- Carries one lift battery of a drone: 91 × 198 × 64 mm, 2.65 kg.
- The battery has two places, centred at y = -475 for normal flight and near y = -338 with a heavy camera. It slides between them.
- Datum: x outward from the body's centreline, y aft. The battery's middle is at x = 146.
- Ahead of y = -443.5 the shelf lies between a rib's face at x = 96.5 and a side wall's face at x = 236.5. The side wall is 2 mm thick, with a slot of 40.2 × 3.2 mm at y = -490.
- A cross frame, 3 mm thick, stands at y = -442. Its window is 95.8 mm wide about x = 146, and the shelf rests on its sill.
- A second frame's face is at y = -206.5, with a slot of 20.2 × 3.2 mm at x = 146.
- Straps, 25 mm wide, hold the battery at y = -425 and -305.
- Load: 3 g. Yearly need: 120.

The shelf must serve both battery places and still pass through a frame. So it has a wide head and a narrow tail. The head, 140 mm wide, fills the space between rib and side wall from y = -545. The tail is 95.6 mm wide, 0.1 mm less than the window on each side, and runs back to the second frame. One tab enters each slot.

It is laser-cut from 3 mm phenolic laminate, which fits the 3.2 mm slots and is bonded there. Notches in both edges, 27 mm long, let the straps lie inside the window's width. Without them the straps would stand out past the shelf.

Six windows of 60 × 42 mm save weight. The worst case is the aft place at 3 g: 78 N on a 237 mm span gives 2.7 N m. Two rails of 15.4 mm remain beside the notches, so the stress is about 58 MPa if the ends are taken as free to turn. The laminate bears 100 MPa or more, and the bonded ends help.

The part in CadQuery (millimetres):

```python
"""Battery shelf. Its head lies between deck rib and longeron, and its tail runs through the front frame to the main frame.

With a camera of the full payload the pack is strapped aft, behind the front frame, in both pairs of notches.."""

import cadquery as cq

PANEL, THIN_PANEL = 3, 2
LONGERON_X = 237.5
FRAME_YS = (-442, -205, 162)
TAB = 20
SIDE_TAB_Y = -490
DECK_RIB_X = 95
BATTERY = (91, 198, 64)
BATTERY_X = 146
BATTERY_STRAP_Y = -425
SHELF_FRONT = -545
BAY_STRAPS = (-395, -305)

BAY_X = LONGERON_X - THIN_PANEL / 2
STRAP = (25, 1.2)
BATTERY_WAY = BATTERY[0] + 4 * STRAP[1]  # the width of a pack with its two straps

shoulder, back, inboard = FRAME_YS[0] - PANEL / 2, FRAME_YS[1] - PANEL / 2, DECK_RIB_X + PANEL / 2
left, right = (BATTERY_X + k * (BATTERY_WAY - 0.2) / 2 for k in (-1, 1))

plan = (
    cq.Workplane("XY")
    .polyline([(inboard, SHELF_FRONT), (BAY_X, SHELF_FRONT), (BAY_X, shoulder), (right, shoulder), (right, back), (left, back), (left, shoulder), (inboard, shoulder)])
    .close()
    .extrude(PANEL / 2, both=True)
)
side_tab = cq.Workplane("XY", origin=(LONGERON_X, SIDE_TAB_Y, 0)).box(THIN_PANEL, 2 * TAB, PANEL)
back_tab = cq.Workplane("XY", origin=(BATTERY_X, FRAME_YS[1], 0)).box(TAB, PANEL, PANEL)

notches = (
    cq.Workplane("XY")
    .pushPoints([(BATTERY_X + k * (BATTERY[0] / 2 + 1.5), y) for k in (1, -1) for y in (BATTERY_STRAP_Y, BAY_STRAPS[1])])
    .box(3.2, STRAP[0] + 2, PANEL)
)
windows = (
    cq.Workplane("XY", origin=(BATTERY_X, (SHELF_FRONT + back) / 2, 0))
    .rarray(1, 54, 1, 6)
    .box(60, 42, PANEL)
    .edges("|Z")
    .fillet(10)
)

result = plan.union(side_tab).union(back_tab).cut(notches).cut(windows)
```
